A fork joins the rod of a small actuator to the machine it moves.

- Machine side: a lug 6 mm thick on a 10 mm pin. The pin's axis lies 10.5 mm in front of the rod's end face, square to the rod. The lug reaches up to 7 mm behind the pin's axis and swings about it.
- Rod side: a 20 mm tube with an M18 x 1 internal thread, 9 mm deep. The fork seats on its end face, and anaerobic adhesive locks and seals the thread.
- Load: 750 N push and pull, 2,250 N briefly at a stall. The fork also keeps the rod from turning, against about 1 N m at 750 N and 3 N m at a stall.
- Outdoors, pressure-washed, often greased poorly.
- Quantity: 4,000 a year.

Washing and a bare pin joint call for stainless steel. 303 is the free-cutting grade, which suits a piece turned from bar and then drilled and slotted.

The body keeps the rod's 20 mm diameter and is 24 mm long. The slot is 6.2 mm wide and 21 mm deep, so it ends 7.5 mm behind the pin's axis, clear of the lug, and leaves 3 mm of solid metal before the shoulder. The pin bore is 10.1 mm.

The weakest section is across the bore, where the two cheeks keep about 62 mm². A 2,250 N stall gives 36 MPa. In front of the bore 8.4 mm of metal remains. The slot's flanks hold the lug, and so take the twist, up to 3 N m at a stall.

The M18 x 1 stub is 7 mm long with a relief at its root, so the shoulder seats square on the tube. As the rod runs out, the twist works to unscrew the fork, so the thread must not be fitted dry: over its 4.75 mm of full thread, 3 N m asks about 1.2 MPa of the adhesive, which is well within its strength. A 1.5 mm chamfer breaks the outer end.

The model, in build123d:

```python
"""Clevis."""

from build123d import *

SMALL_ROD_D = 20
SMALL_THREAD = 18
SMALL_PITCH = 1
CLEVIS_L, CLEVIS_PIN, CLEVIS_BORE, SLOT_W, SLOT_L, CLEVIS_STUB, CLEVIS_CHAMFER = 24, 13.5, 10.1, 6.2, 21, 7, 1.5


def half_section(*points):
    """The half section of a round piece, from (radius, z) corners."""
    with BuildSketch(Plane.XZ) as section:
        Polygon(*points, align=None)
    return section.sketch


def stub(thread, pitch, z, length, way):
    """The outline of a threaded stub from its shoulder at z, with relief and lead-in."""
    r, neck = thread / 2, thread / 2 - 0.75 * pitch
    return [(neck, z), (neck, z + way * 1.5 * pitch), (r, z + way * 1.5 * pitch), (r, z + way * (length - 0.75 * pitch)), (neck, z + way * length)]


def fork(end, way, pin):
    """The slot and pin bore of a fork that ends at end."""
    with BuildPart() as waste:
        with Locations((0, 0, end + way * SLOT_L / 2)):
            Box(SLOT_W, SMALL_ROD_D + 2, SLOT_L)
        with Locations((0, 0, pin)):
            Cylinder(CLEVIS_BORE / 2, SMALL_ROD_D + 2, rotation=(0, 90, 0))
    return waste.part


CLEVIS = [(SMALL_ROD_D / 2 - CLEVIS_CHAMFER, -CLEVIS_L), (SMALL_ROD_D / 2, CLEVIS_CHAMFER - CLEVIS_L), (SMALL_ROD_D / 2, -0.3), (SMALL_ROD_D / 2 - 0.3, 0), *stub(SMALL_THREAD, SMALL_PITCH, 0, CLEVIS_STUB, 1)]

with BuildPart() as part:
    revolve(half_section((0, -CLEVIS_L), *CLEVIS, (0, CLEVIS_STUB)), Axis.Z)
    add(fork(-CLEVIS_L, 1, CLEVIS_PIN - CLEVIS_L), mode=Mode.SUBTRACT)

result = part.part
```
